Each finger of a robot gripper has a knuckle that stays on its stop until the finger meets an object, and then opens by up to 25°. A spring round the knuckle's 4 mm pin has to hold it shut with at least 50 N·mm and let it open again and again. It sits in a slot 6.6 mm wide in one link, the crank. The slot's floor is 7.7 mm from the pin's centre and meets the sides in 3.2 mm rounds, on one of which an end of the spring bears. The other end pushes against the other link, the coupler, whose wall is 6.5 mm from the pin's centre. With the knuckle shut, the spring's two ends point away from the pin 53° apart. Four per station, 200 a year.

A torsion spring round the pin needs no room beyond the slot. It is wound from 1 mm spring steel wire on a mean diameter of 6 mm, which leaves 0.5 mm round the 4 mm pin for the coil to tighten. The outside, 7 mm, stays well off the slot's floor.

The coil has 4.35 turns at a pitch of 1.1 mm, so neighbouring turns start 0.1 mm apart. It is 5.8 mm wide in the 6.6 mm slot. The part turn sets the two straight 7 mm legs 53° apart, as fitted.

With the legs counted, the stiffness is 206,000 × 1⁴ / (64 × 6 × 4.6) = 117 N·mm per radian. A preload of 30° gives 61 N·mm with the knuckle shut, and another 25° makes 112. The wire then sees 32 × 112 / π = 1140 MPa, or about 1300 with the curvature, which calls for hard-drawn spring wire.

That counts on the end in the slot staying put, and it won't. It bears 2.4 mm off the slot's middle, where the round slopes at about 55° and pushes it toward the middle. The coil slides through its 0.4 mm of play, and its turns then close up by another 4.35 × 0.1 = 0.4 mm. With its end 0.8 mm over, the leg swings out by about 10°. The 20° left give only 41 N·mm, short of the 50.

So the spring must be wound with its free ends 95° apart, not 53 + 30 = 83°. Of the 42° of preload about 32° then stay, which is 65 N·mm. With the knuckle open, 57° make 116 N·mm and about 1350 MPa with the curvature, which the same wire bears.

The model, in build123d:

```python
"""Knuckle spring."""

import math
from types import SimpleNamespace
from build123d import *

CRANK_PIVOT, INNER_PIVOT, FINGER_SPAN, KNUCKLE = (31, 66), (13, 72.5), (37.5, 43), (62.5, 62)
KNUCKLE_SPRING = SimpleNamespace(wire=1, r=3, pitch=1.1, turns=4, leg=7, splay=30, preload=30)  # 41 N mm at rest, as the end slides on the round; a preload of 42 gives 65


def polar(r, angle, *z):
    return (r * math.cos(math.radians(angle)), r * math.sin(math.radians(angle)), *z)


OUTER_PIN, INNER_PIN = ((x + FINGER_SPAN[0], z + FINGER_SPAN[1]) for x, z in (CRANK_PIVOT, INNER_PIVOT))
COUPLER_L = math.dist(KNUCKLE, OUTER_PIN)
COUPLER_LEAN = math.degrees(math.asin((OUTER_PIN[0] - KNUCKLE[0]) / COUPLER_L))
SPRING_WRAP = 360 * KNUCKLE_SPRING.turns + 180 - 2 * KNUCKLE_SPRING.splay + COUPLER_LEAN


def knuckle_wire():
    """The spring's leg on the coupler, its coil round the pin, and its leg in the crank."""
    high = KNUCKLE_SPRING.pitch * SPRING_WRAP / 360
    coil = Edge.make_helix(KNUCKLE_SPRING.pitch, high, KNUCKLE_SPRING.r, (0, 0, -high / 2))
    return Edge.make_line(coil @ 0 - (0, KNUCKLE_SPRING.leg, 0), coil @ 0), coil, Edge.make_line(coil @ 1, coil @ 1 + polar(KNUCKLE_SPRING.leg, 90 + SPRING_WRAP, 0))


path = knuckle_wire()
with BuildPart() as spring:
    with BuildSketch(Plane(path[0] @ 0, z_dir=path[0] % 0)):
        Circle(KNUCKLE_SPRING.wire / 2)
    sweep(path=Wire(path))

result = spring.part
```
